- Works the lock of a jewellery box: in each turn it lifts a tumbler and pushes a bolt. One per box, 200 a year.
- Datum: the lock's back plate, on the key's axis; z toward the user.
- It turns on a fixed pin, 3.5 mm across and 6.5 mm long.
- Keyhole: 7.2 mm round, with a slot 3.6 mm wide reaching 12.5 mm from the axis. The front plate lies from z = 5.5 to 7.5.
- Bolt: z = 0.25 to 2.5; its working edge passes 10.5 mm from the axis.
- Tumbler: z = 2.8 to 5.2; its edge passes 9.7 mm from the axis.
- A ring-shaped ward, radius 6.25 to 7.75 mm, hangs from the front plate down to z = 3.5. The key must pass it.
- Finger torque up to 1 N m.

One bit does both jobs. It reaches 12 mm from the axis, beyond the edges of bolt and tumbler, and is 5.1 mm high, so it touches both and still turns behind the front plate. Being 2.8 mm thick, it passes the 3.6 mm slot.

A notch 2.5 mm wide and 2 mm deep clears the ward by at least 0.3 mm. It is also the weakest section: 1,000 × (1 − 5.75/12) / 4.0 mm³ = 130 MPa. That rules out soft brass, so the key is cast steel.

Lost-wax casting gives bit, stem and ring in one piece. The bore is drilled afterwards, 3.7 mm across and 7.5 mm deep, so the pin never reaches its end. The 6.6 mm pipe keeps a wall of 1.45 mm. A ring 17.6 mm across, in the plane of the bit, shows the user how the key stands.

The part in CadQuery (millimetres):

```python
"""Key."""

import cadquery as cq

CASE_H = 11
CASE_T = 2
RIVET_GRIP = 9
BRIDGE_T = 1.52
BIT_R, BIT_T, PIPE_D, WARD_R, WARD_W, WARD_H = 12, 2.8, 6.6, 7, 1.5, 2
KEY_BORE = 3.7
KEY_BORE_L = 7.5
UP = (True, True, False)
INSIDE = CASE_H - CASE_T
BRIDGE_Z = CASE_H - RIVET_GRIP
BRIDGE_TOP = BRIDGE_Z + BRIDGE_T

r, bit = PIPE_D / 2, INSIDE - BRIDGE_TOP - 0.4

shank = (
    cq.Workplane("XZ")
    .moveTo(0, 0)
    .lineTo(0, 20)
    .lineTo(2.3, 20)
    .lineTo(2.6, 16)
    .sagittaArc((r, 13), 1.1)
    .lineTo(r, 0)
    .close()
    .revolve(360, (0, 0, 0), (0, 1, 0))
)
bow = cq.Workplane(
    obj=cq.Solid.makeTorus(7, 1.8, cq.Vector(0, 0, 26), cq.Vector(1, 0, 0))
)
blade = (
    cq.Workplane("XY")
    .center(0, -BIT_R / 2)
    .rect(BIT_T, BIT_R)
    .extrude(bit)
    .intersect(cq.Workplane("XY").circle(BIT_R).extrude(bit))
)
ward = (
    cq.Workplane("XY", origin=(0, -WARD_R, bit - WARD_H))
    .box(BIT_T, WARD_W + 1, WARD_H, centered=UP)
)
bore = cq.Workplane("XY").circle(KEY_BORE / 2).extrude(KEY_BORE_L)

result = shank.union(bow).union(blade).cut(ward).cut(bore)
```
